Design the finger of a two-finger parallel gripper. It must be exchangeable from above. Datum: x 0 at the middle of the gripper's thickness, y 0 at the jaw's outer end, z 0 at the housing's top.

- Jaw neck: centred on x -7.75, 3.94 wide, top at z 2. M2 threads at y 3 and 11; a 2 mm dowel at y 7 stands 2 mm out.
- The gripping face is centred on x 0 at y 8, flat at least from z 17 to 28.
- An identical finger, turned by 180 degrees about the vertical, meets it at y 8. Nothing else may touch when shut.
- Nothing may stand outside y 0, rub on the housing or rise above z 33.
- Load: 100 N along y at z 22.75, pushing the finger outward. With it, 73 N along x at the same height, from the rated 2 N m across the guide.
- Dry indoor cells, 3,000 a year.

The grip acts 7.75 mm to one side of the jaw, so the finger is loaded in twist as well as bending. 7075-T6 keeps it strong at a few grams; it is profiled from the side, turned over for the foot, then anodised.

The foot forks over the neck with a 4 mm slot, which takes the twist about the vertical. It rests on the neck's top and clears the housing by 0.5 mm. The moment at this seat, 2,075 N mm, pulls about 180 N on the inner M2 screw. The load across tips the foot over the neck's edge, 1.97 mm from the screws: 73 x 20.75 = 1,515 N mm, or about 385 N on each. Together that is at most 565 N on the inner screw; an M2 of A2-70 yields at about 930 N.

Foot and blade join over 6.7 x 5.5 mm. Twist there is 100 x 19.5 = 1,950 N mm, about 45 MPa. The load across bends it with 73 x 19.5 = 1,424 N mm, about 42 MPa. The blade is 9 mm wide and about 4 mm thick above, and bends to some 50 MPa. The load across, 12 mm higher up, bends it over its width with 73 x 12 = 876 N mm, about 16 MPa more: some 66 MPa at its edges.

It cranks inward 4 mm, so a 4 mm tip puts its face at y 8. The foot reaches y 13, past the meeting plane, but is only 5.6 mm wide. It therefore passes the other blade with 0.45 mm to spare.

CAD program (CadQuery, mm):

```python
"""Finger. Origin under the middle of the blade's back, 0.5 mm above the housing's top; the shoe straddles the jaw on the -x side."""

from math import radians, tan
import cadquery as cq

CAP_H, BODY_H, GUIDE_H = 6, 63, 10.5
LEAD_IN = 0.3
GUIDE_Z = CAP_H + BODY_H
CLEARANCE = {1.6: 1.8, 2: 2.2, 2.5: 2.9, 3: 3.4}
PIN_D = 2
DOWEL_SEAT = 2.8
TRACK_X, FLOOR = 7.75, 4
NECK_SLOT = 4
JAW_H = 8.5
JAW_Z = GUIDE_Z + FLOOR
JAW_SCREWS = (3, 11)
JAW_DOWEL = 7
FINGER_W, FINGER_H, FINGER_GAP = 9, 29.5, 0.5
TIP_T, TIP_R, CRANK, BEND_R = 4, 2, 4, 3
CRANK_FROM, CRANK_TO, GRIP_FROM = 9.5, 16, 15
WAIST, ROOT = (5.3, 10), (6.7, 6.5)
SHOE_W, SHOE_L, SHOE_H = 5.6, 13, 5.5
FINGER_Z = GUIDE_Z + GUIDE_H + FINGER_GAP
SADDLE = JAW_Z + JAW_H - FINGER_Z


def blind_hole(d, depth, origin):
    """A hole up from its origin that ends in a 140 degree point."""
    point = d / 2 * tan(radians(20))
    return (
        cq.Workplane("XZ", origin=origin)
        .polyline([(0, 0), (d / 2, 0), (d / 2, depth), (0, depth + point)])
        .close()
        .revolve(360, (0, 0), (0, 1))
    )


BLADE = [(0, 0), (ROOT[0], 0), ROOT, WAIST, (CRANK + TIP_T, GRIP_FROM),
         (CRANK + TIP_T, FINGER_H), (CRANK, FINGER_H), (CRANK, CRANK_TO), (0, CRANK_FROM)]
SHOE_X = (-TRACK_X - SHOE_W / 2, -TRACK_X + SHOE_W / 2)

front = (
    cq.Workplane("XZ")
    .center(0, FINGER_H / 2)
    .rect(FINGER_W, FINGER_H)
    .extrude(-SHOE_L)
    .edges("|Y and >Z")
    .fillet(TIP_R)
)
blade = (
    cq.Workplane("YZ")
    .polyline(BLADE)
    .close()
    .extrude(FINGER_W / 2, both=True)
    .edges("|X and (not <Z) and (not >Z)")
    .fillet(BEND_R)
    .faces("|X")
    .edges("not |Y")
    .chamfer(LEAD_IN)
    .intersect(front)
)

# The shoe stands clear of the other finger's blade when the jaws are shut
shoe = (
    cq.Workplane(origin=(SHOE_X[0], 0, 0))
    .box(SHOE_W, SHOE_L, SHOE_H, centered=False)
    .union(cq.Workplane(origin=(SHOE_X[0], 0, 0)).box(-SHOE_X[0], ROOT[0], SHOE_H, centered=False))
)
fork = (
    cq.Workplane("XZ", origin=(-TRACK_X, 0, 0))
    .polyline([
        (NECK_SLOT / 2 + LEAD_IN, 0), (NECK_SLOT / 2, LEAD_IN), (NECK_SLOT / 2, SADDLE),
        (-NECK_SLOT / 2, SADDLE), (-NECK_SLOT / 2, LEAD_IN), (-NECK_SLOT / 2 - LEAD_IN, 0),
    ])
    .close()
    .extrude(-SHOE_L)
)
screws = (
    cq.Workplane("XY")
    .pushPoints([(-TRACK_X, y) for y in JAW_SCREWS])
    .circle(CLEARANCE[2] / 2)
    .extrude(SHOE_H)
)

result = (
    blade.union(shoe)
    .cut(fork)
    .cut(screws)
    .cut(blind_hole(PIN_D, DOWEL_SEAT, (-TRACK_X, JAW_DOWEL, SADDLE)))
)
```
